In a robot's wrist joint, a steel star on the motor shaft is caught by a pin when power fails, and must then slip at about 0.5 N m to spare the gear. You design the part that turns with the shaft and carries the star.

Heights count from the bearing's inner ring, Ø19.9, on which your part stands.

- Shaft: Ø17.01.
- A fixed plate's lip, bore Ø23, reaches up to 1.2.
- Star: 1.5 thick, bore 25.2, hub Ø33; its underside belongs at 3.0.
- Pressure ring on top of the star, 1.5 thick: bore 25.2 with two flats 23.2 across; your part must turn it.
- Shim on the pressure ring: bore 25.2, 0.5 thick, or 0.1 to 1 as picked for the slip torque.
- Wave spring above that: 150 N when 3 high, bore 26.
- Nut: a Ø20.6 nose clamps your part at 3.0 through a 0.3 shim. Its spring seat is at 9.5, and may come 0.2 lower with a thinner shim.

The shaft turns at up to 3,750 rpm. Lightly greased; 3,000 a year.

Steel slipping on steel may seize, so this is phosphor bronze. Two faces rub, this one and the pressure ring: 2 × 0.12 × 150 N × 14.5 mm = 0.52 N m, as asked.

Everything is round but the drive, so it is turned from bronze tube. The foot is Ø19.9, stands on the bearing's inner ring only and passes the Ø23 lip. Above it a Ø33 flange, 1.3 thick, backs the star at 3.0 and clears the fixed plate by 0.5.

The Ø25 hub centres star, pressure ring, shim and spring. Two milled flats, 23 across, begin 1 mm above the face: the star still runs on a round seat, and the pressure ring above it is driven.

The hub is hollowed to Ø21 so that the nut's nose can clamp right down at the flange, close to the bearing. It ends at 8.9, which leaves 0.6 under the nut's spring seat for thinner shims.

CAD program (CadQuery, mm):

```python
"""Small friction ring. Its foot, from which the brief counts heights, lies at z = 22.8; the star's side is up."""

import cadquery as cq

BEARING_PRESS = 0.01
BEARING_BOND = 0.03


class SMALL:  # J4, J5, J6
    top = 60
    shaft, inner_race = 17, 19.9
    star_hub = 33
    brake_seat = 25


RUNNING_GAP = 0.5
BEARING_LIP = 1.2
STAR_LIFT = 1.8
STAR_THICK = 1.5
SPRING_GAP = 3
HUB_FLAT = 1
HUB_RECESS = 2
SHIM_ROOM = 0.6
BRAKE_SHIM = (5, 0.5)  # width, and middle thickness: it is picked when the module is built
CHAMFER = 0.3

s = SMALL
s.plate = s.top - 36
s.star_top = s.plate + STAR_LIFT + STAR_THICK
s.spring_foot = s.star_top + STAR_THICK + BRAKE_SHIM[1]
s.spring_seat = s.spring_foot + SPRING_GAP
s.journal = s.shaft + BEARING_PRESS


def friction_profile(s):
    """From the bearing: foot, flange under the star, hub for star, pressure ring and spring, recess for the nut's nose, bore."""
    foot, under, face, top, bore = s.plate - BEARING_LIP, s.plate + RUNNING_GAP, s.plate + STAR_LIFT, s.spring_seat - SHIM_ROOM, s.journal + BEARING_BOND
    return [
        (bore / 2, foot + CHAMFER),
        (bore / 2 + CHAMFER, foot),
        (s.inner_race / 2, foot),
        (s.inner_race / 2, under),
        (s.star_hub / 2, under),
        (s.star_hub / 2, face),
        (s.brake_seat / 2, face),
        (s.brake_seat / 2, top - CHAMFER),
        (s.brake_seat / 2 - CHAMFER, top),
        (s.shaft / 2 + HUB_RECESS, top),
        (s.shaft / 2 + HUB_RECESS, face),
        (bore / 2, face),
    ]


ring = cq.Workplane("XZ").polyline(friction_profile(s)).close().revolve(360, (0, 0, 0), (0, 1, 0))

# flats on both sides of the hub
flat = s.brake_seat / 2 - HUB_FLAT
middle = (flat + s.star_hub) / 2
flats = (
    cq.Workplane("XY", origin=(0, 0, s.star_top - RUNNING_GAP))
    .pushPoints([(-middle, 0), (middle, 0)])
    .rect(s.star_hub - flat, 2 * s.star_hub)
    .extrude(s.spring_seat - s.star_top + RUNNING_GAP)
)

result = ring.cut(flats)
```
